Holds a two-blade carbon propeller on a drone's motor.

- Propeller hub: 29 mm across, 11 thick, with four holes for M4 on a 20 mm circle.
- The motor's 10 mm centring pilot ends 5 mm below the hub's outer face, so this part needn't centre the propeller.
- Button-head M4 x 20 screws, heads 7.6 across; the motor's threads are 7 deep below the hub.
- Lift up to 135 N pulls the propeller away from the motor.
- Torque up to 4.4 N m must pass by friction under the clamp.
- Up to 6,600 rpm, so it must be balanced by its shape.
- Outdoors, rain and grit.
- Five on each aircraft, 300 a year.

The plate spreads four screw heads over a carbon hub that would bruise under them. At 6,600 rpm it should be round and symmetrical, so it is turned from 6061-T6 bar and then drilled. Left bare, it would corrode against the wet carbon hub, so it is anodised after drilling, about 15 µm thick, and sealed. About half of the film grows outward, so the 4.3 mm holes narrow by only some 0.015 mm and still clear the M4 screws.

It matches the hub at 29 mm outside and is 3 thick. With 11 mm of hub, the 20 mm screws reach 6 mm into the motor's 7. The heads extend to 13.8 mm from the centre, inside the 0.5 mm edge chamfer. An 8 mm centre hole takes out metal that carries nothing.

Torque on the 10 mm bolt radius needs 440 N of friction. At a coefficient of 0.15 that is 2.9 kN of clamp, 0.73 kN a screw, easy for M4. Lift adds 34 N a screw. Spread over about 520 mm², the clamp presses the hub with some 5.6 MPa.

CAD program (FreeCAD, mm):

```python
"""Clamp plate."""

import math
import FreeCAD as App
import Part
from FreeCAD import Vector

HUB_PCD = 20
HUB_D = 29
CAP_T = 3


def polar(radius, angles, z=0):
    return [Vector(radius * math.cos(math.radians(a)), radius * math.sin(math.radians(a)), z) for a in angles]


def bore(part, d, depth, places):
    return part.cut([Part.makeCylinder(d / 2, depth, p) for p in places])


HUB_BOLTS = polar(HUB_PCD / 2, (45, 135, 225, 315))


def make_propeller_plate():
    r = HUB_D / 2
    # anodised 0.015 thick after drilling and sealed, since wet carbon corrodes bare aluminium
    plate = Part.makeCylinder(r, CAP_T)
    top_rim = [e for e in plate.Edges if e.CenterOfMass.z > CAP_T - 0.01]
    plate = plate.makeChamfer(0.5, top_rim)
    plate = bore(plate, 8, CAP_T, [Vector(0, 0, 0)])
    return bore(plate, 4.3, CAP_T, HUB_BOLTS)


result = make_propeller_plate()
Part.show(result)
```
